Two batteries stand in line in the narrow forward part of a boat's hull. Design what they sit in, 24 a year.

Each battery is 181 mm long, 77 mm wide and 167 mm high, weighs 3.2 kg and stands on a 3 mm foam pad. A 25 mm webbing strap goes round each battery and your part together.

Datum is the fore face of the bulkhead behind them, at the level of your underside. The bulkhead stops the batteries aft. A cross plate supports you from below, 330 mm forward of the bulkhead. Both are aluminium and can be welded to. The hull narrows toward the bow: 370 mm forward it is only 88 mm wide at your underside, and it widens upward.

Batteries are lifted in over the forward end by hand. The boat may be stood on its bow ashore, so the forward end must hold both, 63 N. The space can be damp.

The hull leaves 88 mm at the forward end and the batteries take 77 mm, so the walls must be thin. Sheet 5052-H32 of 1.52 mm, folded to a channel 84 mm wide outside, leaves 81 mm inside and over 2 mm beside the hull at the tightest corner. It also welds to the bulkhead and the cross plate.

The sides are 22 mm high, enough to locate the batteries while the straps hold them down. The forward lip is 16 mm high. With the pad in place a battery needs lifting only about 12 mm from its seat to clear it. Standing on its bow, the lip takes 63 N x 13 mm over a section of 29 mm³, which is 28 MPa.

The tray is 370 mm long. Between lip and bulkhead it has 368.5 mm for 362 mm of battery. The sides start 4.6 mm behind the lip's front face, and the lip is narrower than the tray, so the three folds never meet in a corner.

The part in CadQuery (millimetres):

```python
"""Battery tray. The origin is on the centreline at the underside, at the lip's front face; x runs aft, and the bulkhead's fore face is at x = 370."""

import cadquery as cq

SKIN = 1.52
BULKHEAD_X = 750
TRAY_X = 380
TRAY_W = 84
TRAY_H = 22
TRAY_LIP = 16

relief = 3 * SKIN
length = BULKHEAD_X - TRAY_X - relief
lip_width = TRAY_W - 2 * relief

# folded sheet, with inside radii of one thickness
channel_inside = (
    cq.Workplane("XY", origin=(relief, 0, SKIN))
    .box(length, TRAY_W - 2 * SKIN, TRAY_H, centered=(False, True, False))
    .edges("|X and <Z")
    .fillet(SKIN)
)
channel = (
    cq.Workplane("XY", origin=(relief, 0, 0))
    .box(length, TRAY_W, TRAY_H, centered=(False, True, False))
    .edges("|X and <Z")
    .fillet(2 * SKIN)
    .cut(channel_inside)
)

lip_inside = (
    cq.Workplane("XY", origin=(SKIN, 0, SKIN))
    .box(relief, lip_width, TRAY_LIP, centered=(False, True, False))
    .edges("|Y and <Z and <X")
    .fillet(SKIN)
)
lip = (
    cq.Workplane("XY")
    .box(relief, lip_width, TRAY_LIP, centered=(False, True, False))
    .edges("|Y and <Z and <X")
    .fillet(2 * SKIN)
    .cut(lip_inside)
)

result = channel.union(lip)
```
